Four covers a year are needed for the left side of a robot's upper arm; the same piece should fit both arms. Measured from the shoulder's centre with the arm hanging (x left, y back, z up), it hides a 70 mm drive along y from -44 to 49, with plugs standing out to y = 64, and a 70 mm drive along z that starts at z = -62. A 10 mm thick angle bracket, 70 mm wide, joins them: it stands behind the first from y = 49 to 59, and lies on the second from z = -62 to -52. M3 threads lie in faces at x = 35, at y = 6, z = -57 and y = 0, z = -88. The arm swings sideways by 180° behind a fixed shoulder cap of 33 mm radius, which ends at y = -42 and widens toward the body; on the right arm the fixed shoulder's side also faces this half, at x = 44 down to z = -30 and from there slanting to x = 50 at z = -67; the right half meets this one at x = 0; and a 106 mm round cover turns below z = -149.7. It bears no load but knocks.

Seen from the front the frame inside is symmetrical, so splitting the cover at x = 0 lets one left half serve both arms.

The top is a barrel of 39.5 mm radius round the shoulder drive, with 2 mm between wall and drive. It starts at y = -41, 1 mm behind the fixed cap, and runs back to y = 73 to close over the plugs. In front of the barrel the skin begins only at z = -35 and lower, so the arm swings past the cap without touching it. A raised fairing runs down the back from the barrel, over the bracket. The flanks widen only gradually below the barrel, and so pass the shoulder's side with 2 mm to spare.

Below, it becomes a tube of 53 mm radius, like the turning cover it meets, and ends at z = -148.3 for a 1.4 mm gap.

The part is sintered in PA12 with 2.5 mm walls, filled and painted, as four a year don't justify a mould. Two bored pillars take the M3 screws and hide their heads.

CAD program (CadQuery, mm):

```python
"""Upper arm cover, left half."""

import cadquery as cq

THIN = 2.5
SEAM = 0.3
ARM_R = 53
ROLL_BARREL_R = 39.5
TWIST_SEAM = 149
TURN_GAP = 0.7
DRIVE_OD = 70
DRIVE_GEAR = 40
DRIVE_LENGTH = 93
HOUSING_POST = 27
LEG_T = 10
TWIST_TOP = -62
UPPER_POSTS = [(6, TWIST_TOP + LEG_T / 2), (0, TWIST_TOP - DRIVE_LENGTH + DRIVE_GEAR + HOUSING_POST)]  # (y, z)
POST = dict(d=9, bore=6.2, hole=3.6, floor=3)


def outline(plane, origin, corners, inset=0.0):
    """A closed outline from corners (u, v), drawn `inset` further in."""
    wire = cq.Workplane(plane, origin=origin).polyline(corners).close()
    return wire.offset2D(-inset, "intersection") if inset else wire


def both_sides(half):
    """Corners of the right half, and their mirror image."""
    return half + [(-u, v) for u, v in reversed(half)]


def upper_arm_skin(wall=0):
    """About the shoulder's centre, hanging."""
    r = ROLL_BARREL_R
    fairing = (
        outline("YZ", (-r + 1 + wall, 0, 0), [(20, 0), (69, 0), (67, -68), (30, -104), (20, -104)], wall)
        .extrude(2 * (r - 1 - wall))
        .edges(cq.selectors.NearestToPointSelector((0, 67, -68)))
        .fillet(24 - wall)
    )
    fairing = fairing.intersect(
        outline("XY", (0, 0, -120), both_sides([(r + 2, 10), (r + 2, 57), (r - 12, 73)]), wall).extrude(130)
    )

    # the profile starts `wall` beyond the axis, so that its inset ends on it
    barrel = (
        outline(
            "XY",
            (0, 0, 0),
            [(-wall, -41 - 2 * wall), (r - 1, -41 - 2 * wall), (r, -33), (r, 63), (r - 9, 73), (-wall, 73)],
            wall,
        )
        .revolve(360, (0, 0, 0), (0, 1, 0))
        .edges(cq.selectors.NearestToPointSelector((0, 63, 0)))
        .fillet(8 - wall)
        .edges(">Y")
        .fillet(6 - wall)
    )

    sides = outline(
        "XZ", (0, 60, 0), both_sides([(r - 1.5, 4), (ARM_R + 1, -132), (ARM_R + 1, -170)]), wall
    ).extrude(120)
    # room for the fixed shoulder cap
    cap_room = outline(
        "XZ", (0, -40 + wall, 0), [(-70, 20), (-70, -54), (0, -35), (70, -54), (70, 20)], -wall
    ).extrude(20 + wall)

    return (
        cq.Workplane("XY", origin=(0, 0, -TWIST_SEAM + TURN_GAP - wall))
        .circle(ARM_R - wall)
        .extrude(TWIST_SEAM - TURN_GAP + wall)
        .intersect(sides)
        .cut(cap_room)
        .union(barrel)
        .union(fairing)
    )


def post_rods(d, start, length):
    """Rods along x at the posts, from `start` above their feet."""
    return (
        cq.Workplane("YZ", origin=(DRIVE_OD / 2 + start, 0, 0))
        .pushPoints(UPPER_POSTS)
        .circle(d / 2)
        .extrude(length)
    )


def upper_arm_shell():
    """A skin less its room. Pillars run in to the frame at the posts, each bored for its screw."""
    room = upper_arm_skin(THIN).cut(post_rods(POST["d"], 0, 140))
    shell = (
        upper_arm_skin()
        .cut(room)
        .cut(post_rods(POST["bore"], POST["floor"], 140))
        .cut(post_rods(POST["hole"], 0, POST["floor"]))
    )
    for y in (-8, 22):  # the band round the barrel
        band = (
            cq.Workplane("XZ", origin=(0, y + 0.6, 0))
            .circle(ROLL_BARREL_R + 1)
            .circle(ROLL_BARREL_R - 0.8)
            .extrude(1.2)
            .intersect(cq.Workplane("XY", origin=(0, 0, 2)).rect(100, 100).extrude(48))
        )
        shell = shell.cut(band)
    return shell


left = cq.Workplane("YZ", origin=(SEAM, 0, 0)).rect(1000, 1000).extrude(600)
cover = upper_arm_shell().intersect(left)

result = cover
```
